The video antenna on this quadcopter gets hit in most crashes, so its socket needs a mount that gives and springs back.

It hangs on the two tail spacers: 5.6 mm across, 15 mm apart, knurled over the top 6.5 mm and waisted to 5 mm below that. Datum is midway between them at the upper deck's underside, y aft. The deck reaches to y = 5.6 and is 2 mm thick; a notch 8 mm wide in the middle of its rear edge runs in to y = -4. The mount goes on from above before the deck closes over it, with no screws. Stay within y = 35 and 23 mm above datum.

The socket is an SMA bulkhead type: 1/4-36 thread, 8 mm hexagon in front, nut behind. The nut is tightened with a socket spanner 12 mm across, so the jack mustn't turn. The antenna should point back and up at 20 to 40 degrees. Its lead comes from ahead, between the spacers. 500 a year, used outdoors.

A mount that bends and recovers calls for a rubbery material, so it is moulded in TPU, with 1 degree of draft on the stem's flanks. The bores and the lead's way are straight: they are only 9.6 mm long, and soft TPU strips off their cores.

Two sleeves, 9.6 mm high, have 5.3 mm bores that stretch over the 5.6 mm spacers and grip their knurl. A lead-in at the bottom starts them. Between them a saddle 5.8 mm wide carries the lead, which runs on under the deck.

Behind the deck's edge a 16 mm round head points up at 30 degrees. Its front has a 7.9 mm hexagonal seat that grips the jack's 8 mm hexagon. A 2.5 mm wall with a 6.5 mm hole takes the clamping. Behind it a 12.6 mm well admits the socket spanner.

The mould parts through the axes of sleeves and head, with one slide from below for the bores and the lead's way. That is why the well's lower lip runs level and the seat's upper flats open forward: both then draw straight.

CAD program (FreeCAD, mm):

```python
"""Antenna holder. z = 0 is the sleeves' lower end, 9.6 mm under the brief's datum."""

import math

import FreeCAD as App
import Part
from FreeCAD import Vector

TAIL_POST = (7.5, 62)
POST_D = 5.6
DRAFT, LEAD_IN = 1, 0.4
SLEEVE_D, SLEEVE_BORE, SLEEVE_H = 9, POST_D - 0.3, 9.6  # stretched over the posts' knurl
HEAD_AT, HEAD_D, HEAD_L, HEAD_RISE = (13, 15), 16, 10, 30  # the lead runs straight on under the top plate's tail
SMA_HOLE, SMA_HEX, SMA_HEX_L, SMA_HEX_R = 6.5, 7.9, 2.5, 1  # SMA bulkhead jack, 1/4-36; the mouth grips its 8 mm hexagon
SMA_WALL, SMA_WELL, WELL_MOUTH = 2.5, 12.6, 13.4  # the well takes an 8 mm socket, 12 across, over the jack's nut
WELL_DROP = (HEAD_L - SMA_HEX_L - SMA_WALL) * math.tan(math.radians(HEAD_RISE + 2 * DRAFT))  # its lower lip runs level, the way the mould draws
STEM_W, LEAD_WAY_W, LEAD_WAY_TOP, BRIDGE_H, BRIDGE_L = 13, 5.8, 7, 3.2, 3
CHEEK_GAP, WEB_T, STEM_HEEL = 8.4, 2.5, 21  # the jack's hexagon passes between the cheeks


def pair(x, y):
    return [(-x, y), (x, y)]


def whole(half):
    """The corners of an outline that is symmetric about x = 0."""
    return half + [(-x, y) for x, y in reversed(half) if x]


def prism(points, direction):
    """The polygon through points, extruded along direction."""
    return Part.Face(Part.makePolygon(points + points[:1])).extrude(direction)


HEAD = App.Placement(Vector(0, *HEAD_AT), App.Rotation(Vector(1, 0, 0), HEAD_RISE - 90))
HEAD_AXIS = HEAD.Rotation.multVec(Vector(0, 0, 1))
HEAD_BACK = HEAD.multVec(Vector(0, WELL_DROP / 2, HEAD_L))
HEAD_CHIN = HEAD.multVec(Vector(0, HEAD_D / 2 + WELL_DROP, HEAD_L))
THROAT = HEAD_AT[0] + (HEAD_AT[1] - SLEEVE_H) * math.tan(math.radians(HEAD_RISE))


def slot(y, z, length, depth):
    """An upright slot as wide as the lead way, centred on z, from y to y + depth."""
    r = LEAD_WAY_W / 2
    low, high = z - length / 2 + r, z + length / 2 - r
    a, b = Vector(-r, y, low), Vector(r, y, low)
    c, d = Vector(r, y, high), Vector(-r, y, high)
    outline = Part.Wire([
        Part.Arc(a, Vector(0, y, low - r), b).toShape(),
        Part.LineSegment(b, c).toShape(),
        Part.Arc(c, Vector(0, y, high + r), d).toShape(),
        Part.LineSegment(d, a).toShape(),
    ])
    return Part.Face(outline).extrude(Vector(0, depth, 0))


def lead_way():
    """The gap between the stem's cheeks, and the arch through the web under the head."""
    arch = slot(THROAT, 0, 2 * LEAD_WAY_TOP, WEB_T)
    gap = Part.makeBox(CHEEK_GAP, THROAT - BRIDGE_L, SLEEVE_H, Vector(-CHEEK_GAP / 2, BRIDGE_L, 0))
    return arch.fuse(gap)


def flare(start, diameter, mouth):
    """From a circle at start on the head's axis to an ellipse at the head's rim."""
    circle = Part.Wire(Part.makeCircle(diameter / 2, Vector(0, 0, start)))
    centre = Vector(0, WELL_DROP / 2, HEAD_L)
    ellipse = Part.Ellipse(
        centre + Vector(0, (diameter + WELL_DROP) / 2, 0),
        centre + Vector(-mouth / 2, 0, 0),
        centre,
    )
    rim = Part.Wire(ellipse.toShape())
    matrix = HEAD.toMatrix()
    return Part.makeLoft([circle.transformed(matrix), rim.transformed(matrix)], True, True)


def hexagon():
    """The jack's seat, with rounded corners, on the head's axis."""
    reach = (SMA_HEX / 2 - SMA_HEX_R) / math.cos(math.radians(30))

    def polar(radius, angle):
        return Vector(radius * math.cos(math.radians(angle)), radius * math.sin(math.radians(angle)), SMA_HEX_L)

    corners = []
    for angle in range(30, 390, 60):
        centre = polar(reach, angle)
        corners.append([centre + polar(SMA_HEX_R, angle + turn) - Vector(0, 0, SMA_HEX_L) for turn in (-30, 0, 30)])
    edges = []
    for i, corner in enumerate(corners):
        edges.append(Part.Arc(*corner).toShape())
        edges.append(Part.LineSegment(corner[2], corners[(i + 1) % 6][0]).toShape())
    return Part.Face(Part.Wire(edges)).transformed(HEAD.toMatrix())


lean = HEAD_CHIN.y * math.tan(math.radians(DRAFT))
roof = Vector(0, -math.cos(math.radians(DRAFT)), math.sin(math.radians(DRAFT)))
up = Vector(0, 0, HEAD_BACK.z)

side = [(0, 0), (STEM_HEEL, 0), (HEAD_CHIN.y, HEAD_CHIN.z), (HEAD_BACK.y, HEAD_BACK.z), HEAD_AT, (THROAT, SLEEVE_H), (0, SLEEVE_H)]
holder = prism([Vector(-STEM_W / 2, y, z) for y, z in side], Vector(STEM_W, 0, 0))
outline = whole([(STEM_W / 2, 0), (STEM_W / 2 - lean, HEAD_CHIN.y)])
holder = holder.common(prism([Vector(x, y, 0) for x, y in outline], up))
outline = whole([(CHEEK_GAP / 2 - lean, THROAT + WEB_T), (CHEEK_GAP / 2, HEAD_CHIN.y)])
holder = holder.cut(prism([Vector(x, y, 0) for x, y in outline], up))
holder = holder.cut(lead_way())
holder = holder.fuse(flare(0, HEAD_D, HEAD_D)).removeSplitter()

posts = [Vector(x, y, 0) for x, y in pair(TAIL_POST[0], 0)]
for post in posts:
    holder = holder.fuse(Part.makeCylinder(SLEEVE_D / 2, SLEEVE_H, post))
holder = holder.removeSplitter()
for post in posts:
    holder = holder.cut(Part.makeCylinder(SLEEVE_BORE / 2, SLEEVE_H, post))
    holder = holder.cut(Part.makeCone(SLEEVE_BORE / 2 + LEAD_IN, SLEEVE_BORE / 2, LEAD_IN, post))

holder = holder.cut(Part.makeCylinder(SMA_HOLE / 2, HEAD_L).transformed(HEAD.toMatrix()))
holder = holder.cut(flare(SMA_HEX_L + SMA_WALL, SMA_WELL, WELL_MOUTH))

# Four flats hold the jack; the two upper ones open forward, the way the mould draws
seat = hexagon()
for way in (-HEAD_AXIS, roof):
    holder = holder.cut(seat.extrude(way * (2 * SMA_HEX_L)))

# The lead lies in a saddle between the sleeves.
holder = holder.cut(slot(0, SLEEVE_H, 2 * (SLEEVE_H - BRIDGE_H), BRIDGE_L))

result = holder.removeSplitter()
Part.show(result)
```
